A signal socket on a robot's elbow connects the torch's stop switches, and it needs a bracket. The elbow offers a flat face with two M5 tapped holes 13 mm apart. The socket's axis runs parallel to that face, directly above the line of the two holes, and the plug points over them. The socket's flange seats 16 mm behind the first hole. The socket has an M20 thread, a 28 mm flange in front, 14 mm deep, and a 24 mm hexagon backshell behind. The plug is 34 mm across where it passes over the second screw and must clear its head. Someone will pull the lead: take 100 N along the plug's axis. Spatter and dust all round. One per robot, 1,200 a year.

A foot and an upright at right angles make a simple L, cut by laser from 4 mm mild steel and bent once.

The plug sets the height. Its radius is 17 mm, the sheet 4 and an M5 head 5, which makes 26 mm. I put the socket's axis 28 mm above the elbow's face, so the plug clears the screw by 2 mm. The socket's flange ends 2 mm short of the first screw's centre and stands over part of its head, so that screw has to be tight before the socket goes in, and the second before the plug.

The bracket is 32 mm wide, enough for the 28 mm flange. A pull of 100 N gives 2.8 N m. At the first screw hole that is 2,800 / (26.5 × 4² / 6) = 40 MPa, so a tugged lead won't bend it.

The socket hole is 20.5 mm and the foot holes are 5.5. The foot is 40 mm long, ending 7 mm past the second screw. Corners are rounded by 5 mm. It is tumbled and powder-coated.

The model, in FreeCAD:

```python
"""Socket bracket.

The foot lies on z = 0, the elbow's face. x = 0 is the upright's back, 20 behind the first hole; the socket's flange seats on x = 4.
"""

import math
import FreeCAD as App
import Part
from FreeCAD import Vector

CLEARANCE = {3: 3.4, 4: 4.5, 5: 5.5, 6: 6.6, 8: 9, 10: 11, 12: 13.5, 16: 18}
SHEET = 4
BEND_R = 5  # inside the bend


def bend_arc(r):
    """The arc of that radius about the bend's axis, from the upright to the foot."""
    c = SHEET + BEND_R
    m = r * math.sqrt(0.5)
    return Part.Arc(Vector(c - r, -16, c), Vector(c - m, -16, c - m), Vector(c, -16, c - r)).toShape()


DISH_FOOT = (20, 33)  # from the upright's back to the two screws
SOCKET_RISE, SOCKET_THREAD = 28, 20

length, height = DISH_FOOT[1] + 7, SOCKET_RISE + 16
bend = SHEET + BEND_R

# Side profile, from the bend's outside round to the upright's back
foot = Part.makePolygon([
    Vector(bend, -16, 0),
    Vector(length, -16, 0),
    Vector(length, -16, SHEET),
    Vector(bend, -16, SHEET),
])
upright = Part.makePolygon([
    Vector(SHEET, -16, bend),
    Vector(SHEET, -16, height),
    Vector(0, -16, height),
    Vector(0, -16, bend),
])
profile = Part.Wire([bend_arc(bend)] + foot.Edges + [bend_arc(BEND_R)] + upright.Edges)
piece = Part.Face(profile).extrude(Vector(0, 32, 0))

# Round the corners of the foot and the upright: the only edges as long as the sheet is thick
corners = [e for e in piece.Edges if abs(e.Length - SHEET) < 1e-6]
piece = piece.makeFillet(5, corners)

holes = [Part.makeCylinder(CLEARANCE[5] / 2, SHEET + 2, Vector(x, 0, -1)) for x in DISH_FOOT]
holes.append(Part.makeCylinder((SOCKET_THREAD + 0.5) / 2, SHEET + 2, Vector(-1, 0, SOCKET_RISE), Vector(1, 0, 0)))
for hole in holes:
    piece = piece.cut(hole)

result = piece
Part.show(result)
```
